Six push buttons, one of them emergency off, and a lamp sit in a 1U panel at the top of a 19-inch control cabinet. Design the cover that keeps hands, tools and loose cables off their contacts from behind.

Take the middle of the panel's back as datum. The buttons stand at x = -180, -120, -60, 0, 60 and 120 mm, the lamp at x = 180. Button bodies reach 32 mm back, and their nuts are 22 mm across the corners. Thin wires leave the contacts backward and must turn upward out of the cover.

The panel is 2.3 mm thick and has 3.4 mm holes at x = ±207, z = ±10 for M3 x 6 screws, put in from the front. The finished panel goes in between rack rails 450 mm apart, in a bay 44.4 mm high. The cover is out of sight in a dry room and carries no load. We need 40 a year.

The cover has to span seven devices, leave room for their wires and pass between the rack rails. At 40 a year that suits one strip of 1.52 mm steel, laser-cut and folded to a hat. Zinc plating is enough behind the panel.

The hat is 394 mm wide inside, which leaves about 6 mm beside the outermost button's nut. It is 60 mm deep inside. The buttons take 32 mm of that, and the other 28 mm lets the wires bend. Top and bottom stay open, so the wires leave upward without holes or grommets.

Its height of 36 mm covers the nuts and leaves 4 mm above and below in the bay. Over its two flanges it measures 430 mm, 10 mm less than the rail opening on each side.

The flanges are tapped M3. The sheet holds three pitches, enough for an unloaded cover, and nobody has to hold nuts behind the panel.

The model, in OpenSCAD:

```openscad
// Button guard.

$fn = 96;
eps = 0.01;

SKIN = 1.52;  // covers
GUARD_X = 197;
GUARD_D = 60;
GUARD_H = 36;
GUARD_SCREWS = [for (x = [-207, 207], z = [-10, 10]) [x, z]];

end = GUARD_X + 18;

function arc(centre, r, from, to, steps = $fn / 4) =
    [for (i = [0:steps])
        let (a = from + (to - from) * i / steps)
        centre + r * [cos(a), sin(a)]];

function reversed(points) = [for (i = [len(points) - 1:-1:0]) points[i]];

// Left half of one face of the sheet, at a depth into the metal; the inside radius of each bend is SKIN.
function half_face(depth) = concat(
    [[-end, depth]],
    arc([-GUARD_X - 2 * SKIN, 2 * SKIN], 2 * SKIN - depth, -90, 0),
    arc([-GUARD_X + SKIN, GUARD_D - SKIN], SKIN + depth, 180, 90)
);

function face(depth) =
    let (half = half_face(depth))
    concat(half, [for (p = reversed(half)) [-p.x, p.y]]);

// Section of the folded sheet.
module folded() {
    polygon(concat(face(0), reversed(face(SKIN))));
}

// Holes through the flanges, along y.
module drill(d, depth, points) {
    for (p = points)
        translate([p.x, -eps, p.y])
            rotate([-90, 0, 0])
                cylinder(d = d, h = depth + 2 * eps);
}

module guard() {
    difference() {
        linear_extrude(height = GUARD_H, center = true)
            folded();
        drill(3, SKIN, GUARD_SCREWS);
    }
}

guard();
```
